- Cap for a shaker's latching power switch; it also shows what the switch is for.
- Datum: panel's front face, on the switch's axis.
- Guide: a fixed bore from 3 mm in front of the face to 12 mm behind it, widening from 19.1 to 19.4 mm. The guide's back end is 21.5 mm across.
- Switch: 3.3 mm square stem, its end 9.5 mm behind the face. The 8.5 mm square body begins 13.8 mm behind. Travel is 2.5 mm, force 1 to 4 N.
- The cap is put on the stem first, then enters the guide from behind. It must not pull out at the front, nor keep the switch from coming fully out.
- A circuit board lies 22 mm behind the face.
- Wiped with water and ethanol.
- Yearly: 1,500.

The switch sits deep, so the button is a long, hollow ABS cup with a post inside. The cup is 18.5 mm across at the back and slightly tapered, which leaves 0.45 mm all round in the guide. Its walls are about 1.5 mm thick.

A 21.5 mm rim behind the guide keeps it in. The rim starts 12.7 mm behind the face, so 0.7 mm of play remains when the switch is fully out.

The post ends in a square socket, 1.5 mm deep. Four small ribs are crushed by 0.1 mm each and grip the stem. When fully pressed, the post still clears the switch body by 0.3 mm.

The domed top stands 4 mm proud at rest. An on-off ring and bar are sunk into it, so there is no print to wipe off.

The part in CadQuery (millimetres):

```python
"""Button."""

import cadquery as cq

SHEET = 1
RIB_R = 0.6
RIB_CRUSH = 0.1
BEZEL_H = 3
BEZEL_L = 12
BUTTON_D = 18.5
BUTTON_H = 4
RIM_PLAY = 0.7  # lets the switch come right out
BUTTON_RIM = -BEZEL_L - RIM_PLAY - 1.2  # the back of the rim that keeps the button in
STEM, STEM_TOP = 3.3, 12.5
STUD_FLANGE = 1
PILLAR_L = 20
BOARD_BACK = SHEET + STUD_FLANGE + PILLAR_L  # the board's face, behind the panel's front face

r, under, ceiling, stem = BUTTON_D / 2, -BEZEL_L - RIM_PLAY, BUTTON_H - 1.9, STEM_TOP - BOARD_BACK

# the domed top is level at the axis and falls to the edge
edge_x, edge_z = r - 0.15, BEZEL_H + 0.2
drop = BUTTON_H - edge_z
dome_r = (edge_x**2 + drop**2) / (2 * drop)
mid_x = edge_x / 2
mid_z = BUTTON_H - dome_r + (dome_r**2 - mid_x**2) ** 0.5

button = (
    cq.Workplane("XZ")
    .moveTo(0, BUTTON_H)
    .lineTo(0, ceiling)
    .lineTo(r - 1.65, ceiling)
    .lineTo(r - 1.5, BUTTON_RIM)
    .lineTo(r + 1.5, BUTTON_RIM)
    .lineTo(r + 1.5, under)
    .lineTo(r, under)
    .lineTo(edge_x, edge_z)
    .threePointArc((mid_x, mid_z), (0, BUTTON_H))
    .close()
    .revolve(360, (0, 0, 0), (0, 1, 0))
)

post = (
    cq.Workplane(cq.Plane(origin=(0, 0, ceiling), xDir=(1, 0, 0), normal=(0, 0, -1)))
    .placeSketch(cq.Sketch().rect(STEM + 2.6, STEM + 2.6).vertices().fillet(1.2))
    .extrude(ceiling - stem + 1.5, taper=0.6)
)
button = (
    button.union(post)
    .edges(cq.selectors.BoxSelector((-r, -r, ceiling - 0.01), (r, r, ceiling + 0.01)))
    .fillet(0.5)
)

core = (
    cq.Workplane("XY", origin=(0, 0, stem))
    .circle(STEM / 2 - 0.15)  # the stem's corners seat round this core
    .extrude(ceiling - stem, taper=0.6)
)
socket = (
    cq.Workplane("XY", origin=(0, 0, stem))
    .placeSketch(
        cq.Sketch()
        .rect(STEM + 0.1, STEM + 0.1)
        .parray(STEM / 2 + RIB_R - RIB_CRUSH, 0, 360, 4)
        .circle(RIB_R, mode="s")  # crush ribs grip the switch's stem
    )
    .extrude(-2)
)
button = button.cut(core).cut(socket)

# the sunk on-off ring and bar
ring = cq.Workplane("XY", origin=(0, 0, BUTTON_H)).circle(5.4).circle(4.4).extrude(-0.6)
bar = cq.Workplane("XY", origin=(0, 0, BUTTON_H)).slot2D(5.5, 1, 90).extrude(-0.6)
button = button.cut(ring).cut(bar)

result = button
```
